Each time the owner slides the dust bin into the robot, its clean-air spout must seal against the blower's duct. This part makes that seal.

Both faces are upright and flat, and meet squarely. The duct's face is 52 mm wide. Its opening is 46 by 6 mm, with 6.3 mm of face below it and 3.2 mm above. The spout's face is 50.2 by 10 mm around an opening of the same width. With the bin home, 1.6 mm is left between the faces. The part stays on the duct, whose end fills a slot in the bulkhead and is about flush with it, so nothing holds the part at its edges.

The spout lies in a notch in the bin's front wall, about flush with the wall's face. The notch is 50.8 mm wide and its floor is 2.8 mm below the duct's opening. That leaves a gap of 0.3 mm at each side of the spout and 1 mm below it, which leads into the dust room. The part must cover the front of this gap too.

Suction is 2.7 kPa. The bin comes out about once a week, pushes straight in, and may stop a few tenths of a millimetre short. The air is filtered but can be damp. Quantity: 50,000 a year.

The gap varies by a few tenths with every insertion, so the seal has to be soft and thick compared with that error. Foam 2.5 mm thick is squeezed to 1.6, a little over a third, and still touches if the bin stops half a millimetre short.

A plain frame is enough: 52.4 by 13 mm outside, to cover the notch, with a 46 by 6 mm opening that matches the duct and does not narrow the air path. The frame is 3.2 mm wide at the sides and 3.5 above and below, more than the spout's own rim of about 2 mm, so the rim always lands on foam. It also laps the bin's wall by 0.8 mm beside the notch and 0.7 mm below it, which closes the front of the gap round the spout. Its corners have a 1 mm radius.

A frame of one thickness needs no mould. It is cut from sheet on a steel-rule die and glued to the duct's face.

The part in CadQuery (millimetres):

```python
"""Duct gasket."""

import cadquery as cq

DUCT_X = 26
OUTLET = (23, 55.8, 61.8)


def oblong(w, h, r):
    return cq.Sketch().rect(w, h).vertices().fillet(r)


result = (
    cq.Workplane("XY")
    .placeSketch(oblong(2 * DUCT_X + 0.4, 13, 1))
    .extrude(2.5)
    .cut(
        cq.Workplane("XY")
        .placeSketch(oblong(2 * OUTLET[0], OUTLET[2] - OUTLET[1], 1))
        .extrude(2.5)
    )
)
```
